Spilled samples and condensation must not reach the motor under the deck of a small centrifuge. This cover closes the deck round the turning hub. Heights in mm above the bench, radii from the hub's axis.

- Deck: 50 mm hole in a 2.2 mm wall, top face at 59. It must fit from above without tools or screws and seal there.
- Inside: motor bridge corners at radius 19.3, height 62.2; screw heads at radius 10.5, height 64.7. Below the deck, the bridge's wings pass under the hole's edge, with their tops at 54.1.
- Hub: shank 5.5 mm, with a collar of 13 mm whose underside is at 74.5.
- Motor, bridge and hub shake by up to 1 mm in any direction and must not touch the cover.
- Above: the rotor's foot comes down to 74.2 at radius 18 to 20.5.
- Wiped with 70% ethanol; used from 4 to 45 °C.
- 30,000 a year.

Sealing and fitting without screws both ask for rubber. EPDM stands water and ethanol, and a pressed moulding can strip off the small undercuts.

The cover buttons into the deck. A neck, 0.2 mm a side larger than the hole, sits between a flange of 56 mm above and a lip below that reaches 1 mm past the hole's edge. The flange is moulded 0.4 mm too low for the deck, so it is squeezed when fitted and seals. The lip is 1.4 mm deep and reaches down to 55.4, 1.3 mm above the bridge's wings, which leaves 0.3 when the drive rises by its full millimetre. A lip 1.8 mm deep would end only 0.9 mm above the wings, and they would touch it.

From there the wall rises as a cone over the motor bridge to a nearly flat roof. A 9 mm hole leaves 1.75 mm round the shank, 0.75 after the drive has moved. Its edge is raised to 72.8 mm, above the roof beside it, and lies wholly under the hub's wider collar. Drops thrown off the turning collar land outside the edge. Those running off it at rest leave the collar's rim 0.5 mm outside the edge's foot, where the roof slopes away from the hole. With an 11 mm hole the collar would reach only 0.2 mm past the edge's flat top and stop 0.5 mm short of its foot, so a drop could land on the edge and creep into the hole. The price of the smaller hole is that the rubber must stretch by 44% to pass the collar, which EPDM stands. The gap to the collar is 1.7 mm, which leaves 0.7 after the drive has moved its full millimetre.

The part in CadQuery (millimetres):

```python
"""Motor cover. A rubber boot that buttons into the deck. Drawn free: its flange is squeezed by 0.4 and seals on the deck.
A raised edge under the hub's collar keeps spills out, and clears the hub over the drive's whole travel of 1 mm."""

import cadquery as cq

WALL = 2.2
DISH_Z = 59
COVER_HOLE_R = 25
BOOT_HOLE, BOOT_TOP = 9, 72.8  # the whole raised edge lies under the 13 mm collar


def outline(*corners):
    """A polygon; a third number rounds that corner."""
    points = [c[:2] for c in corners]
    s = cq.Sketch().polygon(points + points[:1])
    for x, y, radius in (c for c in corners if len(c) == 3):
        s = s.vertices(cq.selectors.NearestToPointSelector((x, y, 0))).fillet(radius).reset()
    return s


def spun(*corners):
    """An outline of (radius, height), revolved about Z."""
    return cq.Workplane("XZ").placeSketch(outline(*corners)).revolve(360, (0, 0, 0), (0, 1, 0))


neck, seal, under, hole = COVER_HOLE_R + 0.2, DISH_Z - 0.4, DISH_Z - WALL, BOOT_HOLE / 2

result = spun((hole, BOOT_TOP), (hole + 0.8, BOOT_TOP), (hole + 1.5, BOOT_TOP - 0.6), (19.6, 71.2, 2.5), (25.4, 61.6, 1), (28, 61.3, 0.6), (28, seal), (neck, seal), (neck, under), (neck + 0.8, under),
              (neck - 0.7, under - 1.4), (neck - 2, under - 1.4), (neck - 2.2, 61.5), (18.3, 69.3, 1), (hole, BOOT_TOP - 2.4))
```
